- Outer skin round the nose and sides of a driverless truck's body; must survive knocks. 200 a year.
- Datum: floor, centreline, bumper's nose; x rearward.
- A bumper wraps it at z 42 to 66: inner faces at x 28 and y ±400, corner radius 75, M5 screws.
- Mast columns inside, x 353 to 443, outer faces y ±398.
- Corner scanners look out at z 86 to 130, back to x 215.
- A service cover wraps the nose at z 185 to 801, back to x 128, corner radius 45.
- A control panel rises at 60° from x 28, z 881 to a flat top at z 1215.
- Charging plate, 172 x 70, at x 238, z 198, on +y.
- Speaker at x 258, z 252 and rating plate at x 370, z 162, on -y.
- A 14 mm square tie bar between the sides, at x 288, z 1206, takes an M4 screw at each end.
- Two fans with 112 mm openings draw air through the body.

The bumper and columns fix the plan: a U with two 75 mm corners. In 2 mm DC01 it fills the space between column and bumper exactly. It is laser-cut as one blank and rolled, so no seam crosses the visible upper front.

The scanner slot and cover opening leave three bands across the nose, 54, 55 and 80 mm high. The two lower ones close in a butt seam at x 118, on the +y side.

The top edge follows the control panel's slope and rounds into the flat top.

Each side has twenty slots at 45°, 66 x 8. Together they open 206 cm², against 197 cm² for the fans' two openings, so the skin doesn't throttle them. Speaker holes, the charging opening and all screw holes are cut in the same blank.

CAD program (CadQuery, mm):

```python
"""Shell."""

import math
import cadquery as cq

WIDTH = 856
BUMPER_T, BUMPER_Z = 28, (42, 66)
BODY_X, HALF = BUMPER_T, WIDTH / 2 - BUMPER_T
BODY_Z, BODY_TOP, CORNER_R = 32, 1215, 75
SKIN = 2
SLOPE, SLOPE_Z, CREST_R = 60, 881, 55
BAND_SEAM = 118
SLOT_X, SLOT_Z = 215, (86, 130)  # the scanners look out here
DOOR_X = 128
DOOR_Z = (185, 801)
DOOR_R = 45
VENT_X, VENT_Z, VENT_PITCH, VENT_COUNT, VENT_SIZE = 320, 300, 24, 20, (66, 8)
GRILLE = (258, 252)
SPEAKER_HOLES = [(GRILLE[0] + dx, 345) for dx in (-26, 26)]
RATING_AT = (370, 162)
RATING_HOLES = [(RATING_AT[0] + dx, RATING_AT[1] + dz) for dx in (-50, 50) for dz in (-28, 28)]
CHARGE_AT = (238, 198)
CHARGE_SIZE = (172, 70)
CHARGE_HOLES = [(CHARGE_AT[0] + dx, CHARGE_AT[1]) for dx in (-93, 93)]
BUMPER_FRONT_HOLES = [(y, sum(BUMPER_Z) / 2) for y in (-250, 0, 250)]
BUMPER_SIDE_HOLES = [(x, sum(BUMPER_Z) / 2) for x in (150, 325)]
TIE_X, TIE_BAR = 288, 14
TIE_Z = BODY_TOP - SKIN - TIE_BAR / 2
MAST_X = 353
MAST_W = 90
MAST_Y = HALF - SKIN
BODY_END = MAST_X + MAST_W
WALL_T = 12
WALL_X = MAST_X - WALL_T
LEG_X = (332, 1323)
CLEAR = {2: 2.4, 3: 3.4, 4: 4.5, 5: 5.5, 6: 6.6, 8: 9, 10: 11, 12: 13.5}
RISE = math.tan(math.radians(SLOPE))
CREST_X = BODY_X + (BODY_TOP - SLOPE_Z) / RISE


def polar(r, angle, x=0, y=0):
    return x + r * math.cos(math.radians(angle)), y + r * math.sin(math.radians(angle))


def side(y):
    """The upright plane along the truck at y, with x and z as its axes; it faces -y."""
    return cq.Workplane("XZ", origin=(0, y, 0))


def block(x, y, z):
    """A box over three spans."""
    return cq.Workplane(origin=(x[0], y[0], z[0])).box(x[1] - x[0], y[1] - y[0], z[1] - z[0], centered=False)


ACROSS = (-WIDTH / 2, WIDTH / 2)

profile = (
    side(WIDTH / 2)
    .polyline([(0, 0), (BODY_END, 0), (BODY_END, BODY_TOP), (CREST_X, BODY_TOP), (0, SLOPE_Z - BODY_X * RISE)])
    .close()
    .extrude(WIDTH)
    .edges(cq.selectors.NearestToPointSelector((CREST_X, 0, BODY_TOP)))
    .fillet(CREST_R)
)
envelope = (
    block((BODY_X, BODY_END), (-HALF, HALF), (BODY_Z, BODY_TOP))
    .edges("|Z and <X")
    .fillet(CORNER_R)
    .intersect(profile)
)
walls = envelope.faces().filter(lambda f: abs(f.normalAt().z) < 1e-6 and f.normalAt().x < 0.5)
first, *rest = [wall.thicken(-SKIN) for wall in walls.vals()]
shell = cq.Workplane(obj=first.fuse(*rest)).clean()

# openings through both sides
door = block((0, DOOR_X), ACROSS, DOOR_Z).edges("|Y and >X").fillet(DOOR_R)
lead = block((306, 341), ACROSS, (BUMPER_Z[1], BUMPER_Z[1] + 7)).edges("|Y").fillet(2)  # the bumper's lead
vents = (
    side(WIDTH / 2)
    .pushPoints([(VENT_X, VENT_Z + k * VENT_PITCH) for k in range(VENT_COUNT)])
    .slot2D(*VENT_SIZE, -45)
    .extrude(WIDTH)
)
shell = (
    shell.cut(block((0, SLOT_X), ACROSS, SLOT_Z))
    .cut(door)
    .cut(lead)
    .cut(block((LEG_X[0] + 1, WALL_X), ACROSS, (0, BUMPER_Z[1] + 4)))
    .cut(vents)
)

charge = side(HALF).center(*CHARGE_AT).rect(CHARGE_SIZE[0] + 1, CHARGE_SIZE[1] + 1).extrude(SKIN).edges("|Y").fillet(1)
shell = shell.cut(charge)
# the lower bands are rolled free and butt here
shell = shell.cut(block((BAND_SEAM, BAND_SEAM + 0.2), (MAST_Y, HALF), (BODY_Z, DOOR_Z[0] + DOOR_R)))

# screw and sound holes
grille_holes = [GRILLE] + [polar(8 * k, 60 * n / k, *GRILLE) for k in (1, 2, 3) for n in range(6 * k)]
shell = (
    shell.cut(side(HALF).pushPoints(CHARGE_HOLES).circle(CLEAR[4] / 2).extrude(SKIN))
    .cut(side(-MAST_Y).pushPoints(grille_holes + SPEAKER_HOLES).circle(CLEAR[4] / 2).extrude(SKIN))
    .cut(side(-MAST_Y).pushPoints(RATING_HOLES).circle(2 / 2).extrude(SKIN))
    .cut(side(WIDTH / 2).pushPoints([(TIE_X, TIE_Z)]).circle(CLEAR[4] / 2).extrude(WIDTH))
    .cut(side(WIDTH / 2).pushPoints(BUMPER_SIDE_HOLES).circle(CLEAR[5] / 2).extrude(WIDTH))
    .cut(
        cq.Workplane("YZ", origin=(BODY_X, 0, 0))
        .pushPoints(BUMPER_FRONT_HOLES)
        .circle(CLEAR[5] / 2)
        .extrude(SKIN)
    )
)

result = shell
```
